- A soft cover for a micro:bit that stands upright in a slot. Children handle it, and it should look like a cat.
- Datum: middle of the board's lower edge, y up, x to the right as seen from behind. The board is 52 x 42 x 1.6 mm.
- The lowest 8.4 mm of the board goes into the slot and must stay bare.
- Behind the board a case wall stands 4.7 mm from its back. From y = 34 up it is recessed to 5.6 mm behind the USB socket and the reset button, and to 6.3 mm behind the battery socket, which is 5.5 mm high.
- Front: 25 LEDs at 4 mm pitch about y = 19.6; buttons 6.2 mm square with 3.5 mm bodies at x = ±20.6, y = 20.
- Rear, at the top edge: USB socket at x = 0, reset button at x = 9.7, battery socket at x = 18. All stay reachable.
- It goes on and comes off by hand, over the buttons, and stays on when the board is pulled out.
- Finger presses of about 2 N. Indoors.
- 10,000 a year.

Going on over 3.5 mm buttons means the cover must stretch, which rules out a rigid shell. Silicone does it and feels soft. It is pressed round a loose core that leaves through the open foot.

The body is 56 mm wide and 8.4 mm thick. It starts 8.5 mm above the board's lower edge, just clear of the slot, and its back stays 0.1 mm off the case. Inside, a groove as thick as the board grips 1.5 mm of each side edge, and the rest is hollowed for the parts.

Button windows are 7.6 mm square, 0.7 mm clear all round. The display has 25 holes of 2.8 mm at 4.4 mm pitch. This leaves 1.6 mm of silicone between them, where the LEDs' own 4 mm pitch would leave 1.2 mm. The corner LEDs then sit 1.1 mm off centre and are partly covered.

The top is open at the USB socket, and top and back are open at the reset button and the battery socket. Ears, brows and whiskers make the cat, and small notches in the sides give grip.

The part in FreeCAD (millimetres):

```python
"""Sleeve. y = 0 lies 20 mm above the board's lower edge, z = 0 lies 9.1 mm behind the board's back, and the display looks toward -z."""

import FreeCAD as App
import Part
from FreeCAD import Vector

CASE_FRONT = 4.4
POUCH_TOP = -11.6
BIT_W, BIT_H, BIT_T, BIT_FOOT, BIT_FACE = 52, 42, 1.6, -20, -10.7
BIT_BACK = BIT_FACE + BIT_T
BIT_TOP = BIT_FOOT + BIT_H
BUTTON_X = 20.6
BUTTON_W = 6.2
MATRIX_Y = -0.4
SLEEVE_W, SLEEVE_TOP, SLEEVE_T, SLEEVE_WALL = 56, 23.7, 8.4, 1.2
SLEEVE_FOOT, SLEEVE_BACK = POUCH_TOP + 0.1, -CASE_FRONT - 0.1
SLEEVE_FACE = SLEEVE_BACK - SLEEVE_T
EAR_X, EAR_R, EAR_T = 19.5, 5.5, 2.4
BOTH = (-1, 1)


def pads(z, width, height, thickness, spots=((0, 0),), radius=0):
    """Rectangular blocks that stand on height z."""
    blocks = []
    for x, y in spots:
        block = Part.makeBox(width, height, thickness, Vector(x - width / 2, y - height / 2, z))
        if radius:
            block = block.makeFillet(radius, [e for e in block.Edges if e.BoundBox.ZLength > thickness / 2])
        blocks.append(block)
    return blocks


def discs(z, diameter, thickness, spots=((0, 0),)):
    """Round discs that stand on height z."""
    return [Part.makeCylinder(diameter / 2, thickness, Vector(x, y, z)) for x, y in spots]


def slot(z, length, width, thickness):
    """A block with round ends along x that stands on height z."""
    r = width / 2
    x = length / 2 - r
    wire = Part.Wire([
        Part.LineSegment(Vector(-x, -r, z), Vector(x, -r, z)).toShape(),
        Part.Arc(Vector(x, -r, z), Vector(x + r, 0, z), Vector(x, r, z)).toShape(),
        Part.LineSegment(Vector(x, r, z), Vector(-x, r, z)).toShape(),
        Part.Arc(Vector(-x, r, z), Vector(-x - r, 0, z), Vector(-x, -r, z)).toShape(),
    ])
    return Part.Face(wire).extrude(Vector(0, 0, thickness))


def oval(center, x_radius, y_radius, thickness):
    """An upright elliptic block, longer in y than in x."""
    curve = Part.Ellipse(center + Vector(0, -y_radius, 0), center + Vector(x_radius, 0, 0), center)
    return Part.Face(Part.Wire(curve.toShape())).extrude(Vector(0, 0, thickness))


def matrix(pitch):
    return [(i * pitch, MATRIX_Y + k * pitch) for i in range(-2, 3) for k in range(-2, 3)]


def sleeve_room():
    """The pocket that the micro:bit slides into, with the openings over its sockets."""
    middle, length = (SLEEVE_FOOT + BIT_TOP) / 2, BIT_TOP - SLEEVE_FOOT
    inner = SLEEVE_BACK - SLEEVE_WALL
    room = pads(BIT_FACE, BIT_W, length, BIT_T, [(0, middle)])
    room += pads(BIT_FACE - 0.7, BIT_W - 3, length, inner - BIT_FACE + 0.7, [(0, middle)])
    room += pads(BIT_BACK - 0.3, 10, 6, inner - BIT_BACK + 0.3, [(0, BIT_TOP)])
    room += pads(BIT_BACK, 16.4, 6, inner - BIT_BACK, [(14.4, BIT_TOP)])
    return room[0].multiFuse(room[1:]).removeSplitter()


middle = SLEEVE_FACE + SLEEVE_T / 2
piece = Part.makeBox(SLEEVE_W, SLEEVE_TOP - SLEEVE_FOOT, SLEEVE_T, Vector(-SLEEVE_W / 2, SLEEVE_FOOT, SLEEVE_FACE))
piece = piece.makeFillet(4, [e for e in piece.Edges if e.BoundBox.ZLength > 1 and e.CenterOfMass.y > SLEEVE_TOP - 1])
piece = piece.makeFillet(1.2, [e for e in piece.Edges
                               if e.CenterOfMass.y > SLEEVE_FOOT + 1 and abs(e.CenterOfMass.z - middle) > 1])

ears = []
for s in BOTH:
    center = Vector(s * EAR_X, SLEEVE_TOP, middle - EAR_T)
    ears.append(oval(center, EAR_R, EAR_R + 1.5, EAR_T).cut(oval(center, EAR_R - 2.3, EAR_R - 1, EAR_T)))
piece = piece.multiFuse(ears).removeSplitter()

piece = piece.cut(sleeve_room())
piece = piece.cut(pads(SLEEVE_BACK - SLEEVE_WALL, 16.4, 12, SLEEVE_WALL, [(14.4, BIT_TOP - 2)]))
grip = discs(SLEEVE_FACE, 2, SLEEVE_T, [(SLEEVE_W / 2 + 0.5, y) for y in (5, 9.5, 14)])
grip += [disc.mirror(Vector(0, 0, 0), Vector(1, 0, 0)) for disc in grip]
piece = piece.cut(grip)

# the cat's face: display holes, button windows, brows, forehead and whiskers
depth = BIT_FACE - SLEEVE_FACE
face = discs(SLEEVE_FACE, 2.8, depth, matrix(4.4))
face += pads(SLEEVE_FACE, BUTTON_W + 1.4, BUTTON_W + 1.4, depth, [(s * BUTTON_X, 0) for s in BOTH], 1.6)
for s in BOTH:
    brow = slot(SLEEVE_FACE, 8, 2.2, depth).rotated(Vector(0, 0, 0), Vector(0, 0, 1), 20 * s)
    face.append(brow.translated(Vector(s * (BUTTON_X - 0.5), 8.5, 0)))
face.append(slot(SLEEVE_FACE, 10, 5.5, depth).translated(Vector(0, 14, 0)))
face += pads(SLEEVE_FACE, 8, 1, 0.5, [(s * BUTTON_X, y) for s in BOTH for y in (-5.6, -7.6, -9.6)], 0.4)
piece = piece.cut(face)

result = piece.removeSplitter()
Part.show(result)
```
